- Lets a truck's single cam lock hold the hood down as well as the front cover.
- Datum: the lock's axis, at the front face of the tongue's end; forward and up are positive.
- When locked, that end lies 19 to 42 mm to the right of the axis. It is 2.5 mm thick and reaches 9 mm above and below the axis. A fixed keeper, 24 mm to the left of the axis, catches the tongue's other end and so holds the front cover down.
- To unlock, the right end swings up until the tongue stands upright, within 9 mm of the axis. The lock's ring nut reaches 14.5 mm to each side.
- The hood is ABS, 4 mm thick. The inner face of its front wall slopes from 0 forward, 124 up, to 34 forward, 59 up.
- The front cover's inner face is 52 mm forward.
- Load: 300 N, from someone pulling at the locked hood.
- The hood may lift 2 mm before it is caught. No mark may show outside.
- 200 a year; no tool.

Nothing may show outside, so the hook is bonded to the inside of the hood's front wall. ABS on ABS bonds well, and a flat profile milled from 12 mm sheet needs no tool of its own; a 4 mm cutter suits its tightest inside corner. A laser would melt and char ABS this thick, and give off hydrogen cyanide.

The upper edge follows the wall's slope for 73 mm, which gives about 880 mm² of glue. From there a 13 mm wide shank drops straight down in front of the tongue, and a toe turns back under it. The toe's top lies 11 mm below the lock's axis, 2 mm under the tongue, so the lock turns freely and still catches the hood at once.

A pull of 300 N acts about 11 mm from the shank's middle. Bending and tension together give 300 x 10.75 / 338 + 300 / 156 = 11 MPa, low for ABS. The inside corner between shank and toe has only a 2 mm radius, which about doubles this to 23 MPa, still well under the 40 MPa or so at which ABS yields. Where the shank spreads toward the wall, its front has a 20 mm radius.

The hook stands 33 mm to the right of the axis. That is under the locked tongue, but well clear of the ring nut and of the tongue once it is turned upright.

A pull at the locked hood also tries to turn the tongue open: the hook pushes its right end up, and the keeper pushes its left end down. Up to 300 x (33 + 24) = 17,100 N mm, or 17 N m, falls on the lock's barrel. A plain cam lock may give way and free the hood, so the lock's designer is asked for one that is rated to hold 20 N m with its key out, and has two flats on its body. In a round hole the whole lock could turn, as a plastic ring nut alone grips it with only a few N m. The front cover's designer is therefore asked for a steel plate, 50 mm wide, 40 mm high and 3 mm thick, bonded behind the cover under the ring nut, with a hole that fits the flats. It ends 20 mm above the axis; the cover ends at 23 mm, and a higher plate would meet the hood's rim. The 17 N m puts less than 1 MPa on its glue, and the plate stays about 15 mm in front of the hook.

The part in FreeCAD (millimetres):

```python
"""Hood hook. Hangs from the hood's front wall; its toe lies under the end of the locked tongue.

x points forward, y left and z up, in the truck's own heights and lengths; y = 0 is the middle of the hook's thickness.
The brief's datum lies at x = 744, y = 33, z = 1007.
"""

import FreeCAD as App
import Part
from FreeCAD import Vector
from math import hypot

HOOD_SLOPE = 24.5
HOOD_DEPTH = 83
HOOD_WALL = 4
HOOD = App.Placement(Vector(380, 0, 1313), App.Rotation(Vector(0, 1, 0), HOOD_SLOPE))  # x runs down the panel, z = 0 is the hood's crown
HOOD_CROWN, HOOD_RIM = 394, 501  # front
LOCK_Z = 1007
HOOK_T = 12


def hood_front(z, inset):
    slope = (HOOD_CROWN - HOOD_RIM) / HOOD_DEPTH
    return HOOD_CROWN + slope * z - inset * hypot(1, slope)


def pad(points, start, end):
    """Extrudes a closed outline through (x, z) corners from y = start to y = end; a third number rounds that corner."""
    corners = [Vector(p[0], start, p[1]) for p in points]
    solid = Part.Face(Part.makePolygon(corners + corners[:1])).extrude(Vector(0, end - start, 0))
    for x, z, radius in [p for p in points if len(p) == 3]:
        middle = Vector(x, (start + end) / 2, z)
        edges = [e for e in solid.Edges if e.CenterOfMass.distanceToPoint(middle) < 0.001]
        solid = solid.makeFillet(radius, edges)
    return solid


top, root = [HOOD.multVec(Vector(hood_front(z, HOOD_WALL), 0, z)) for z in (-15, -60)]
toe = LOCK_Z - 11
result = pad([(top.x, top.z), (732, 1085, 20), (747, toe + 55, 10), (747, toe, 2), (732, toe), (732, toe - 13, 3), (760, toe - 13, 6), (760, 1035, 20), (root.x, root.z)], -HOOK_T / 2, HOOK_T / 2)
Part.show(result)
```
